A flat steel control panel, 2 mm thick and 228 × 86 mm with its ends bowed out by 5 mm more, is screwed over a window in a vacuum-formed plastic cover, of ABS 3 mm thick. The window is 182 × 70 mm with 8 mm corners, on the same centre, and switch bodies pass through it. Four M4 screws stand on a 208 × 62 mm pattern. The formed wall isn't quite flat or even in thickness, yet the panel must neither rattle nor let in liquid when the truck is wiped with alcohol. This is the layer between them, at 150 a year.

Something soft has to take up the formed wall's error, so this is a flat ring of EPDM sheet, which stands up to alcohol and water. Laser cutting needs no tool, which suits 150 a year.

The sheet is soft closed-cell EPDM sponge, 4 mm thick, which gives by a quarter at about 0.03 MPa and so follows a wall that is a few tenths out. It has acrylic adhesive on both faces. Solid EPDM 2 mm thick wouldn't seal: to be pressed to 1.5 mm it needs 1 MPa or more, which is 7 N on each millimetre of the long sides, and under such a load the 2 mm panel would bow by some 28 mm between screws 208 mm apart, so the middle of those sides would stay unpressed. The M4 × 12 screws press the sponge to 3 mm where they stand, which takes a turn and a half of each once the panel touches, and they then reach 4 mm into the nuts behind the wall. Midway between them squeeze alone won't seal: the ABS wall bends some 27 times as easily as the panel, and below the window it would give by more than the 1 mm of squeeze. There the adhesive keeps the joint shut, once panel and wall have been pressed together by hand from both sides. The outside is 226 × 84 mm, 1 mm inside the panel's straight edges, so no rubber shows.

The inside follows the window exactly and leaves the switches all the room there is. This gives a land 7 mm wide above and below, and 22 mm at the ends, where the four 4.5 mm screw holes sit. The screws also locate the gasket during assembly, so the adhesive is needed only for the seal.

The model, in FreeCAD:

```python
"""Panel gasket."""

import FreeCAD as App
import Part
from FreeCAD import Vector

SIDES = (-1, 1)
CLEAR = {3: 3.4, 4: 4.5, 5: 5.5, 6: 6.6, 8: 9, 10: 11, 12: 13.5}


def grid(width, height, about=(0, 0)):
    return [(about[0] + i * width / 2, about[1] + j * height / 2) for i in SIDES for j in SIDES]


PANEL_SIZE = (228, 86)
PANEL_SCREWS = grid(208, 62)
PANEL_WINDOW = (182, 70)
GASKET_T = 4  # soft closed-cell EPDM sponge, adhesive on both faces; the screws press it to 3


def rounded(size, radius):
    width, height = size
    block = Part.makeBox(width, height, GASKET_T, Vector(-width / 2, -height / 2, 0))
    corners = [e for e in block.Edges if e.BoundBox.ZLength > GASKET_T / 2]
    return block.makeFillet(radius, corners)


def circles(diameter, spots):
    return [Part.makeCylinder(diameter / 2, GASKET_T, Vector(x, y, 0)) for x, y in spots]


gasket = rounded([size - 2 for size in PANEL_SIZE], 10)
gasket = gasket.cut(rounded(PANEL_WINDOW, 8))
for hole in circles(CLEAR[4], PANEL_SCREWS):
    gasket = gasket.cut(hole)

result = gasket
Part.show(result)
```
